This is the drive wheel of a 200 kg cleaning robot: 4,000 a year, running on wet floors with detergent. It turns on a fixed spindle and is driven from its outboard side.

Datum: the tyre's inboard face, measured outward. The rubber tyre is 200 mm in diameter, 50 mm wide and 12 mm thick, and is cured on. Two 6005-2RS bearings (47 mm outside, 12 mm wide) lie side by side from 13 to 37 mm. A DIN 472 circlip, 47 × 1.75, holds them inboard, and a 47 × 7 mm lip seal sits from 1 to 8 mm. A drive disc of 104 mm hangs on six shoulder screws, M6 with 11 mm of thread, on a 74 mm circle; their shoulders bear at 44 mm. A foam ring, 44 × 56 mm, sticks to the same face.

The wheel carries 1,000 N, more over sills, and up to 35 N m.

At 4,000 a year a die pays, and casting gives rim, web, ribs and screw bosses in one shot. A380 is the material. The wheel is open inboard, so the die parts straight along the axle, with 1.2 degrees of draft on the tyre seat.

The rim is 3.8 mm thick at its open edge. Six tapering ribs join it to the hub behind a 4.5 mm outboard web, which is thicker near the hub.

The load turns relative to the outer bearing rings, which would creep in a loose seat. The hub is therefore cast undersize and bored to 46.98 mm for a press fit. The same bore takes the lip seal. It ends at a 41 mm shoulder, 37 mm in, and a groove for the circlip closes the other side. About 6 mm of metal surrounds the bearings.

Torque loads each screw with only 35 / (6 × 0.037) = 158 N. Their bosses are 12 mm across and tapped 10 mm deep. Powder coating protects the casting.

The part in CadQuery (millimetres):

```python
"""Wheel."""

import math
import cadquery as cq


def circle_of(count, diameter, first=0.0):
    turns = [math.radians(first + 360 * k / count) for k in range(count)]
    return [(diameter / 2 * math.cos(t), diameter / 2 * math.sin(t)) for t in turns]


RIM_D = 176
WHEEL_WIDTH = 50
HUB_D, HUB_LENGTH, HUB_SHOULDER = 60, 44, (41, 37)  # the shoulder's bore, and where it starts
BEARING = (25, 47, 12)  # 6005-2RS
HUB_BORE = BEARING[1] - 0.02  # N7, as the outer rings turn under the load
HUB_GROOVE = (49.5, 1.85)  # DIN 472, 47 x 1.75
CAP_SCREWS = circle_of(6, 74)
CAP = (104, 12)
SHOULDER_SCREWS = {8: (6, 11, 13, 5.5, 4), 12: (10, 16, 18, 9, 6)}  # ISO 7379: thread and its length, head and its height, key
CAP_SCREW = (8, 16)


def turned(profile):
    """A body of revolution about z, from points (radius, z)."""
    return cq.Workplane("XZ").polyline(profile).close().revolve(360, (0, 0), (0, 1))


HUB_SEAT = HUB_SHOULDER[1] - 2 * BEARING[2]
WEB, CAP_BOSS = 6.5, (12, 10)


def wheel_casting():
    """Die-cast, open toward the machine."""
    lean = math.tan(math.radians(1.2))
    r, hub, top, ring = RIM_D / 2, HUB_D / 2, HUB_LENGTH, CAP[0] / 2
    body = turned([
        (0, 0),
        (hub - 0.8, 0),
        (hub + 0.2, top - WEB),
        (ring, top - WEB),
        (ring + 2, top - 4.5),
        (r - 3.8 - (top - 4.5) * lean * 1.3, top - 4.5),
        (r - 3.8, 0),
        (r, 0),
        (r - WHEEL_WIDTH * lean, WHEEL_WIDTH),
        (r - 5.5, WHEEL_WIDTH),
        (r - 6, top),
        (0, top),
    ])
    start, end = hub - 2, r - 3
    rib = (
        cq.Workplane("XY", origin=((start + end) / 2, 0, 16))
        .rect(end - start, 2 * 1.2)
        .workplane(offset=top - 1 - 16)
        .rect(end - start, 2 * 1.9)
        .loft(ruled=True, combine=True)
    )
    for k in range(6):
        body = body.union(rib.rotate((0, 0, 0), (0, 0, 1), 30 + 60 * k))
    bosses = (
        cq.Workplane("XY", origin=(0, 0, top - CAP_BOSS[1]))
        .pushPoints(CAP_SCREWS)
        .circle(CAP_BOSS[0] / 2)
        .extrude(CAP_BOSS[1] - 1, taper=-2)
    )
    return body.union(bosses)


r = HUB_BORE / 2
bore = turned([
    (0, 0),
    (r + 0.5, 0),
    (r, 1),
    (r, HUB_SHOULDER[1]),
    (HUB_SHOULDER[0] / 2, HUB_SHOULDER[1]),
    (HUB_SHOULDER[0] / 2, HUB_LENGTH),
    (0, HUB_LENGTH),
])
groove = (
    cq.Workplane("XY", origin=(0, 0, HUB_SEAT - HUB_GROOVE[1]))
    .circle(HUB_GROOVE[0] / 2)
    .extrude(HUB_GROOVE[1])
)
screw_holes = (
    cq.Workplane("XY", origin=(0, 0, HUB_LENGTH))
    .pushPoints(CAP_SCREWS)
    .circle(SHOULDER_SCREWS[CAP_SCREW[0]][0] / 2)
    .extrude(-CAP_BOSS[1])
)

result = wheel_casting().cut(bore).cut(groove).cut(screw_holes)
```
